The rear end of a vibrating food trough needs closing, so that product creeping back under the hopper's edge stays in. The trough is 1.5 mm stainless sheet, 330 mm wide inside at the floor and 410 mm at the top, 99.5 mm higher. Its end is cut on a slope that runs 99 mm rearward over that height, and its side walls have level rims, 12 mm wide, turned outward. The closing piece lies against the cut end from outside, and shakes with the trough by 1.8 mm at 50 Hz. It is wiped by hand, and 200 a year are wanted.

The piece welds to 1.5 mm stainless, so it is the same sheet in 304: equal thicknesses melt evenly, and the weld needs no coating. It is laser-cut as a trapezium 140.4 mm along the slope, which is the length of 99 by 99.5 mm.

Its width grows from 333 to 413 mm. That is the trough's inside plus both wall thicknesses, so the piece covers the cut ends of the walls and the seam can be welded from outside, away from the product.

The top would be a free edge more than 400 mm long, shaken 50 times a second. So the sheet runs on 12 mm past the slope's full length, and one bend of 45 degrees turns this strip level. This stiffens the edge, lies level with the side rims, and leaves no raw edge pointing up at the hand that wipes it.

The rims don't meet round the corners. This one is 413 mm wide, while the side rims reach 434 mm across, so each rear corner has an open notch of 10.5 by 12 mm, where square sheet corners could cut the wiping hand. So this rim's two free corners are rounded to 8 mm in the laser cut and deburred. The rear corners of the side rims belong to the trough, and its designer is asked to round them to 8 mm and deburr them likewise.

The model, in build123d:

```python
"""Tray back. Its top edge is turned out level, like the tray's sides.
It is drawn lying on its inner face: x runs up the slope from the middle of the floor's edge, and z points out of the trough."""

from itertools import pairwise
from math import atan2, cos, degrees, radians, sin, tan
from build123d import *

TRAY_T = 1.5
TRAY_FLOOR = 482.5
TRAY_TOP = 582
TRAY_HALVES = (165, 205)
TRAY_RIM = 12
TRAY_RIM_CORNER = 8  # radius of the rim's free corners, which a hand wipes
TRAY_FLOOR_XS, TRAY_TOP_XS = (590, 1228), (550, 1327)


def polar(radius, angle):
    return Vector(radius * cos(radians(angle)), radius * sin(radians(angle)))


def left_of(way):
    return Vector(-way.Y, way.X).normalized()


def folded(path, t, spans, view, radius=None):
    """Sheet that lies to the left of a path in the view, bent at each corner. spans: its half width, or for each leg the (from, to) across it at both ends."""
    radius = radius or t
    points = [Vector(*p) for p in path]
    ways = [(b - a).normalized() for a, b in pairwise(points)]
    spans = spans if isinstance(spans, list) else [((-spans, spans),) * 2] * len(ways)
    turns = [0, *(atan2(u.cross(v).Z, u.dot(v)) for u, v in pairwise(ways)), 0]
    radii = [radius + t if turn > 0 else -radius for turn in turns]
    setbacks = [r * tan(turn / 2) for r, turn in zip(radii, turns)]

    def edge(leg, run):
        share = run / (points[leg + 1] - points[leg]).length
        return [points[leg] + ways[leg] * run + Vector(0, 0, a + (b - a) * share) for a, b in zip(*spans[leg])]

    with BuildPart() as sheet:
        for k, way in enumerate(ways):
            start, end = edge(k, setbacks[k]), edge(k, (points[k + 1] - points[k]).length - setbacks[k + 1])
            extrude(Face(Wire.make_polygon(start + end[::-1])), t, dir=left_of(way))
            if turns[k + 1]:
                onward = edge(k + 1, setbacks[k + 1])
                low, high = (Vector(end[0].X, end[0].Y, z) for z in (max(end[0].Z, onward[0].Z), min(end[1].Z, onward[1].Z)))
                section = Face(Wire.make_polygon([low, high, high + left_of(way) * t, low + left_of(way) * t]))
                add(Solid.revolve(section, abs(degrees(turns[k + 1])), Axis(low + left_of(way) * radii[k + 1], (0, 0, turns[k + 1]))))
    return sheet.part.transform_shape(view.reverse_transform)


TRAY_AT = Vector(TRAY_FLOOR_XS[1], 0, TRAY_FLOOR)
TRAY_RISE = Vector(TRAY_TOP_XS[1], 0, TRAY_TOP) - TRAY_AT

low, high = ((-half - TRAY_T, half + TRAY_T) for half in TRAY_HALVES)
top = Vector(TRAY_RISE.length, 0)
with BuildPart() as back:
    add(folded([(0, 0), top, top + polar(TRAY_RIM, degrees(atan2(TRAY_RISE.Z, TRAY_RISE.X)))], TRAY_T, [(low, high), (high, high)], Plane.XZ))
    rim_end = back.faces().sort_by(Axis((0, 0, 0), (1, 0, 1)))[-1]
    fillet(rim_end.edges().filter_by(lambda edge: edge.length < 2 * TRAY_T), TRAY_RIM_CORNER)

result = back.part
```
